Scrubbing cover for the roller of a pool cleaner.

- It goes over a 50 mm plastic tube and must turn with it, by grip alone.
- Length available: 88 mm, between a flange and a foam ring.
- The tube's axis runs 45 mm above the pool floor. The brush must touch the floor and bend against it, without lifting the machine off its tracks.
- The machine's hull passes 49 mm from the axis and must not be rubbed.
- It turns at about 61 rpm, in both directions, on tile, concrete and liner.
- Chlorinated water, daily use.
- Needed: 24,000 a year.

The brush has to be soft at the tip, stay put on its tube and work both ways round. A one-piece TPE sleeve does all three, injected round a mandrel.

Its bore is 49 mm, so it stretches by 2 % on the 50 mm tube and grips. The length is 87.5 mm, seven teeth at a pitch of 12.5 mm.

Twelve rows of straight fins stand round it. Their tips lie at 46.4 mm as moulded, and at about 46.8 mm on the tube, since the stretch moves the skin out by 0.4 mm. That is 1.8 mm beyond the floor, so they bend and wipe, and still clear the hull by 2.2 mm. Each fin thins from 2.4 mm at the root to about half that at the tip.

Notches, 6.5 mm deep, split each row into teeth that follow an uneven floor one by one. A small cross fin at the middle of each tooth braces the root, equally for either direction, and leaves the tip free.

The model, in build123d:

```python
"""Inner brush."""

from functools import cache
from build123d import *

BRUSH_R = 45
TUBE_D = 50
FIN_ROWS, FIN_T, FIN_PITCH, SKIN_T = 12, 2.4, 12.5, 2.5
FIN_R = BRUSH_R + 1.4  # the fins stand proud of the tracks, and bend against the floor
INNER_TEETH = 7
SLEEVE_BORE = 49


def outline(points):
    """A face through corners (u, v) or (u, v, radius)."""
    face = Face(Wire.make_polygon([p[:2] for p in points]))
    for u, v, *radius in points:
        if radius and radius[0]:
            face = face.fillet_2d(radius[0], [face.vertices().sort_by_distance((u, v, 0))[0]])
    return face if face.normal_at().Z > 0 else -face


def slab(face, z0, z1, draft=0):
    """A face raised from z0 to z1, narrowing on its way."""
    face = Pos(0, 0, z0) * face
    if not draft:
        return Solid.extrude(face, (0, 0, z1 - z0))
    return Solid.extrude_taper(face if z1 > z0 else -face, (0, 0, z1 - z0), draft)


def brush_skin(teeth):
    """A soft sleeve with rows of notched fins, which thin toward their tips; a small cross fin braces each tooth."""
    base, notch, long = TUBE_D / 2 + SKIN_T, FIN_R - 6.5, teeth * FIN_PITCH
    comb = [(r, k * FIN_PITCH + z) for k in range(teeth) for r, z in ((notch, 1), (FIN_R, 2.2), (FIN_R, FIN_PITCH - 2.2), (notch, FIN_PITCH - 1))]
    ends = lambda z: [(base - 1, z), (notch, z)]
    fin = Solid.extrude(Plane.XZ.offset(FIN_T / 2) * outline([*ends(0), *comb, *ends(long)[::-1]]), (0, FIN_T, 0))
    fin &= slab(outline([(base - 1, -FIN_T / 2), (FIN_R, -FIN_T / 4), (FIN_R, FIN_T / 4), (base - 1, FIN_T / 2)]), 0, long)
    brace = outline([(base - 1.5, -5), (notch + 1, -2.5), (notch + 1, 2.5), (base - 1.5, 5)])
    row = fin.fuse(*[slab(brace, (k + 0.5) * FIN_PITCH - 1, (k + 0.5) * FIN_PITCH + 1) for k in range(teeth)])
    with BuildPart() as skin:
        with BuildSketch():
            Circle(base)
            Circle(SLEEVE_BORE / 2, mode=Mode.SUBTRACT)
        extrude(amount=long)
        with PolarLocations(0, FIN_ROWS, 180 / FIN_ROWS):
            add(row)
    return skin.part


@cache
def make_inner_brush():
    return brush_skin(INNER_TEETH)


result = make_inner_brush()
```
